Please design the moving half of a pair of thinning scissors, with toothed blade, shank and thumb ring. Measure from the pivot centre on the contact plane: x toward the ring, y to the ring's side, z outward.

The facing half crosses this one until x = 21. It has straight tooth ends and 28 slots of 1 mm, spaced evenly from x = -65.6 to -9.5; the slots must line up. Hair must not slide sideways off our teeth, and the teeth must not strike.

The pivot screw, M3 x 0.35, is fixed in this half. Its thread runs from z = 0.5 to 3.0, and there is room out to z = 4. A rubber liner, 20.1 x 17.1 mm in its groove, sits at (54.7, 14.6), turned 23 degrees. A bumper stud, M2 with a 2.5 mm shoulder, seats at (58.2, 3.5), pointing at -78 degrees.

The thumb pushes with up to 30 N, which can put 25 N on the tip at x = -67.6. Wet hair, alcohol and oil. 6,000 a year.

Teeth that hold hair and never strike decide the blade. Each tooth end has a V 0.2 mm deep, and its points are backed off at 15 degrees on the inner side, so they ride up on the facing tooth. The bevel is 50 degrees.

The material is 420 stainless steel, forged in one piece and hardened after the slots and threads are cut. The 25 N at the tip puts about 580 MPa into the spine at the heel, more than the soft steel bears.

The pivot plate is 2.5 mm thick, too thin for the screw's thread. A boss 7 mm across at its foot and 0.6 mm high takes the tapped hole out to z = 3.1, so the screw's end stays inside. The inner face is dished 0.2 mm round the pivot and relieved out to 21.5 mm, where it runs out in a 3 mm radius; beyond 24.5 mm, shank and ring have the full 5 mm. A flat on the rim gives the bumper stud's shoulder a square seat.

The part in CadQuery (millimetres):

```python
"""Thumb half."""

import cadquery as cq
from math import copysign, cos, radians, sin, sqrt, tan

PLATE = 2.5  # thickness of the pivot plate; shank and ring stand as high on both sides of the shear face
BACK = [(-66, -4.9, 3), (-56, -5.3, 2.8), (-40, -5.6, 2.3), (-24, -5.8, 1.9), (-10, -5.8, 1.5), (2, -5.7, 1.5),
        (8, -5.6, 1.5), (11, -5.6, 1.5), (12.8, -5.5, 1.5), (14.4, -4.7, 1.4), (17, -3.1, 1.3)]
FRONT = [(4, 5.7, 2), (-3, 5.8, 2), (-6.5, 5.8, 2), (-9, 5.2, 1.6), (-11.5, 3.6, 1.2), (-15, 2.9, 1), (-22, 2.8, 1),
         (-40, 2.7, 1), (-58, 2.2, 1), (-66, 1.8, 1), (-69.5, 0.8, 1.2), (-70.5, -2, 1.6), (-69, -4.3, 2.2)]
THUMB_HANDLE = [(21, 0.3, 1.4), (25, 2.5, 1.6), (30, 4.8, 1.4), (35, 6.5, 1.5), (40.5, 7.5, 1.5), (44, 6.6, 1.5),
                (49, 4.2, 1.4), (55.5, 2.8, 1.3), (61, 4.2, 1.3), (65, 8.2, 1.2), (66.9, 15, 1), (65, 21.5, 1.2),
                (61, 24.9, 1.3), (55.5, 26.2, 1.3), (49, 24.5, 1.4), (44, 20.3, 1.5), (41, 15, 1.6), (38.5, 12, 1.6),
                (35, 10, 1.5), (30, 8, 1.4), (25, 6.4, 1.7), (19, 5.2, 2), (12, 5.3, 2)]
TIP, TIP_R, TIP_ARC_Y = -67.6, 3, -2.3
EDGE = [(-70, 0.6), (-38, 1.8), (-9.5, 1.9)]  # arc where the bevel of the tooth ends meets the shear plane
SHOULDER = [(-7.4, EDGE[2][1]), (-6.8, 7)]  # front of the pivot plate
SHOULDER_R = 1.2  # left by the cutter
PLUNGE = [(-10.5, -6.5), (-8, -0.5), (-7.2, 7)]  # arc where the blade's face ends
PLUNGE_R = 0.5
RIDGE_Y = -4.3  # here the blade's face leaves the plate
FACE_SLOPE, FACE_TAPER, EDGE_ANGLE = 16, 0.6, 50
SLOTS, SLOT_W = 28, 1
SLOT_ROOTS = [(-65.6, -2.3), (-32, -2.9), (EDGE[2][0], -2.7)]  # arc through the slots' bottoms
PITCH = (SLOT_ROOTS[2][0] - SLOT_ROOTS[0][0]) / (SLOTS - 1)
NOTCH = 0.2  # V in each tooth of the thumb half
LEAD, LEAD_ANGLE = 0.12, 15  # the points of each V are backed off, so that they ride up on the facing tooth
HOLLOW_R, HOLLOW_Y = 50, -2  # ground after hardening, in one holding with the set
HOLLOW = [(-70, 0.04), (-35, 0.1), (0, 0.1)]  # x, and depth below the ride lines
DISH, DISH_R = 0.2, 6  # depth and floor of the relief round the pivot: the plates bear only on rides and edges
RELIEF, RELIEF_FROM = 0.3, 11.5  # the inner face steps back behind the ride
RELIEF_TO, RUNOUT_R = 21.5, 3
BOW, BOW_FROM, RIDE_X = 0.15, -67, 8  # ground along a cam instead of hammered
SET = [(BOW_FROM, 0), ((BOW_FROM + RIDE_X) / 2, BOW), (RIDE_X, 0)]
THUMB_RING = cq.Location((54.7, 14.6, 0), (0, 0, 1), 23)
OPENING = (18.5, 15.5)
INSERT_H = 6.2
INSERT_WALL = 0.8
CROWN = 2.2  # the ring's bore widens by this toward the insert's faces
SCREW_D = 3
BOSS_D, BOSS_H, BOSS_TAPER = 7, 0.6, 45  # on the thumb half's back, for a longer thread
BUMPER_AT, BUMPER_ANGLE = (58.2, 3.5), -78
STEM_D = 2
SEAT_W, SEAT_HOLE_L = 8, 4.5  # the flat for the bumper stud, and its hole through the ring
CLEAR = 10  # how far a cut reaches past the metal


def seat(at, angle):
    """A flat on a ring's rim, its z pointing outward."""
    return cq.Plane(cq.Vector(*at), cq.Vector(0, 0, 1), cq.Vector(cos(radians(angle)), sin(radians(angle)), 0))


BUMPER_SEAT = seat(BUMPER_AT, BUMPER_ANGLE)
BLADE_FACE = cq.Plane(
    cq.Location((EDGE[2][0], RIDGE_Y, PLATE))
    * cq.Location((0, 0, 0), (0, 1, 0), -FACE_TAPER)
    * cq.Location((0, 0, 0), (1, 0, 0), -FACE_SLOPE)
)


def on_arc(points, x):
    """The y of the arc through three points, at x."""
    arc = cq.Edge.makeThreePointArc(*(cq.Vector(*p) for p in points))
    center = arc.arcCenter()
    return center.y + copysign(sqrt(arc.radius() ** 2 - (x - center.x) ** 2), points[1][1] - center.y)


def bow(x):
    """How far the set takes the ride lines back from the shear plane."""
    return 4 * BOW * (x - BOW_FROM) * (RIDE_X - x) / (RIDE_X - BOW_FROM) ** 2


def lead_line(z):
    """The arc in which the lead-in of the notched teeth passes the height z."""
    return [(x, y - LEAD - bow(x) / tan(radians(EDGE_ANGLE)) + (z - bow(x)) / tan(radians(LEAD_ANGLE))) for x, y in EDGE]


def slot_roots():
    """The centre of each slot's round bottom."""
    places = [SLOT_ROOTS[0][0] + i * PITCH for i in range(SLOTS)]
    return [(x, on_arc(SLOT_ROOTS, x) + SLOT_W / 2) for x in places]


def notched_edge():
    """A zigzag with a peak in each slot and a V in each tooth."""
    places = [SLOT_ROOTS[0][0] + i * PITCH / 2 for i in range(-2, 2 * SLOTS - 1)]
    return [(x, on_arc(EDGE, x) + NOTCH * (-1) ** i) for i, x in enumerate(places)]


def plunge_points():
    """The plunge arc in the plane of the blade's face."""
    origin, normal = BLADE_FACE.origin, BLADE_FACE.zDir
    points = []
    for x, y in PLUNGE:
        z = origin.z - (normal.x * (x - origin.x) + normal.y * (y - origin.y)) / normal.z
        local = BLADE_FACE.toLocalCoords(cq.Vector(x, y, z))
        points.append((local.x, local.y))
    return points


def oval_body(handle):
    """The forged outline, with an oval edge all round."""
    rows = BACK + handle + FRONT
    points = [cq.Vector(x, y, 0) for x, y, _ in rows]
    run = [0]
    for a, b in zip(points, points[1:] + points):
        run.append(run[-1] + (b - a).Length)
    rim = cq.Edge.makeSpline(points, periodic=True, parameters=run)
    inward = []
    for u, row in zip(run, rows):
        tangent = rim.tangentAt(u, mode="parameter")
        inward.append(cq.Vector(-tangent.y, tangent.x, 0) * row[2])
    levels = []
    for angle in map(radians, range(-90, 91, 15)):
        rise = cq.Vector(0, 0, PLATE * sin(angle))
        level = [p + n * (1 - cos(angle)) + rise for p, n in zip(points, inward)]
        levels.append(cq.Wire.assembleEdges([cq.Edge.makeSpline(level, periodic=True, parameters=run)]))
    return cq.Solid.makeLoft(levels)


def waisted_oval(grow, flare):
    """The finger opening, larger by grow at its waist and by flare more at the insert's faces."""
    waist = [size / 2 + grow for size in OPENING]
    mouth = [radius + flare for radius in waist]
    return (
        cq.Workplane("XY")
        .workplane(offset=-INSERT_H / 2)
        .ellipse(*mouth)
        .workplane(offset=INSERT_H / 2)
        .ellipse(*waist)
        .workplane(offset=INSERT_H / 2)
        .ellipse(*mouth)
        .loft()
    )


def forged_body(handle, ring):
    boss = cq.Workplane("XY").workplane(offset=PLATE).circle(BOSS_D / 2).extrude(BOSS_H, taper=BOSS_TAPER)
    opening = waisted_oval(INSERT_WALL, CROWN).val().moved(ring)
    return cq.Workplane(obj=oval_body(handle)).union(boss).cut(cq.Workplane(obj=opening))


def blade_face_cut():
    """All that lies over the blade's sloping face."""
    start, middle, end = plunge_points()
    return (
        cq.Workplane(BLADE_FACE)
        .moveTo(*start)
        .threePointArc(middle, end)
        .lineTo(TIP, end[1])
        .lineTo(TIP, start[1])
        .close()
        .extrude(CLEAR)
        .edges("%CIRCLE")
        .edges("<Z")
        .fillet(PLUNGE_R)
    )


def slanted(outline, start, end):
    """A closed outline in the shear plane, extruded along a slant."""
    face = cq.Face.makeFromWires(outline.val()).moved(cq.Location(start))
    return cq.Workplane(obj=cq.Solid.extrudeLinear(face, end - start))


def shear_half(body):
    """The forging with its inner face and its comb."""
    # Inner face, relieved behind the ride and running out into the shank
    relief = (
        cq.Workplane(cq.Plane(cq.Vector(0, 0, 0), cq.Vector(0, -1, 0), cq.Vector(-1, 0, 0)))
        .moveTo(RELIEF_FROM - RUNOUT_R, RELIEF - 2 * RUNOUT_R)
        .vLine(RUNOUT_R)
        .tangentArcPoint((RUNOUT_R, RUNOUT_R))
        .hLine(RELIEF_TO - RELIEF_FROM)
        .tangentArcPoint((RUNOUT_R, -RUNOUT_R))
        .vLine(-RUNOUT_R)
        .close()
        .revolve(180, (0, 0, 0), (0, 1, 0))
    )
    below = (
        cq.Workplane("XY")
        .box(-2 * TIP, 2 * CLEAR, CLEAR, centered=(False, True, False))
        .translate((RELIEF_FROM + RUNOUT_R + 2 * TIP, 0, -CLEAR))
    )
    half = body.cut(relief).cut(below)

    # Dish round the pivot, set and hollow
    dish = (
        cq.Workplane("XZ")
        .moveTo(0, DISH - 2 * RUNOUT_R)
        .lineTo(0, DISH)
        .hLine(DISH_R)
        .tangentArcPoint((RUNOUT_R, -RUNOUT_R))
        .vLine(-RUNOUT_R)
        .close()
        .revolve(360, (0, 0, 0), (0, 1, 0))
    )
    bowed = (
        cq.Workplane("XZ")
        .moveTo(*SET[0])
        .threePointArc(SET[1], SET[2])
        .lineTo(RIDE_X, -PLATE)
        .lineTo(BOW_FROM, -PLATE)
        .close()
        .extrude(CLEAR, both=True)
    )
    floor = [(x, HOLLOW_R + bow(x) + depth) for x, depth in HOLLOW]
    hollow = (
        cq.Workplane("XY", origin=(0, HOLLOW_Y, -HOLLOW_R))
        .moveTo(*floor[0])
        .threePointArc(floor[1], floor[2])
        .lineTo(HOLLOW[2][0], 0)
        .lineTo(HOLLOW[0][0], 0)
        .close()
        .revolve(180, (0, 0, 0), (1, 0, 0))
    )
    half = half.cut(dish).cut(bowed).cut(hollow)

    # Outer face, tip and shoulder
    tip = (
        cq.Workplane("XY")
        .moveTo(TIP, CLEAR)
        .lineTo(TIP, TIP_ARC_Y)
        .tangentArcPoint((TIP_R, -TIP_R))
        .vLineTo(-CLEAR)
        .hLineTo(TIP - CLEAR)
        .vLineTo(CLEAR)
        .close()
        .extrude(CLEAR, both=True)
    )
    shoulder = (
        cq.Workplane("XY")
        .polyline([EDGE[2], *SHOULDER, (EDGE[2][0], SHOULDER[1][1])])
        .close()
        .extrude(CLEAR, both=True)
        .edges("|Z")
        .edges(cq.selectors.NearestToPointSelector((*SHOULDER[0], 0)))
        .fillet(SHOULDER_R)
    )
    half = half.cut(blade_face_cut()).cut(tip).cut(shoulder)

    # Bevel of the tooth ends
    edge = notched_edge()
    outline = cq.Workplane("XY").polyline(edge + [(edge[-1][0], CLEAR), (edge[0][0], CLEAR)]).close()
    slope = cq.Vector(0, -cos(radians(EDGE_ANGLE)), sin(radians(EDGE_ANGLE))) * PLATE
    half = half.cut(slanted(outline, slope * -1, slope))

    # Lead-in under the points of the notches
    lead = lead_line(0)
    outline = (
        cq.Workplane("XY")
        .moveTo(*lead[0])
        .threePointArc(lead[1], lead[2])
        .lineTo(lead[2][0], CLEAR)
        .lineTo(lead[0][0], CLEAR)
        .close()
    )
    slope = cq.Vector(0, cos(radians(LEAD_ANGLE)), sin(radians(LEAD_ANGLE))) * PLATE
    half = half.cut(slanted(outline, cq.Vector(0, 0, 0), slope))

    # Slots
    slots = (
        cq.Workplane("XY")
        .pushPoints([(x, y + CLEAR / 2) for x, y in slot_roots()])
        .slot2D(CLEAR + SLOT_W, SLOT_W, 90)
        .extrude(CLEAR, both=True)
    )
    return half.cut(slots)


half = shear_half(forged_body(THUMB_HANDLE, THUMB_RING))
half = half.cut(cq.Workplane("XY").circle(SCREW_D / 2).extrude(CLEAR, both=True))
half = half.cut(cq.Workplane(BUMPER_SEAT).box(SEAT_W, SEAT_W, 1, centered=(True, True, False)))
half = half.cut(cq.Workplane(BUMPER_SEAT).circle(STEM_D / 2).extrude(-SEAT_HOLE_L))

result = half
```
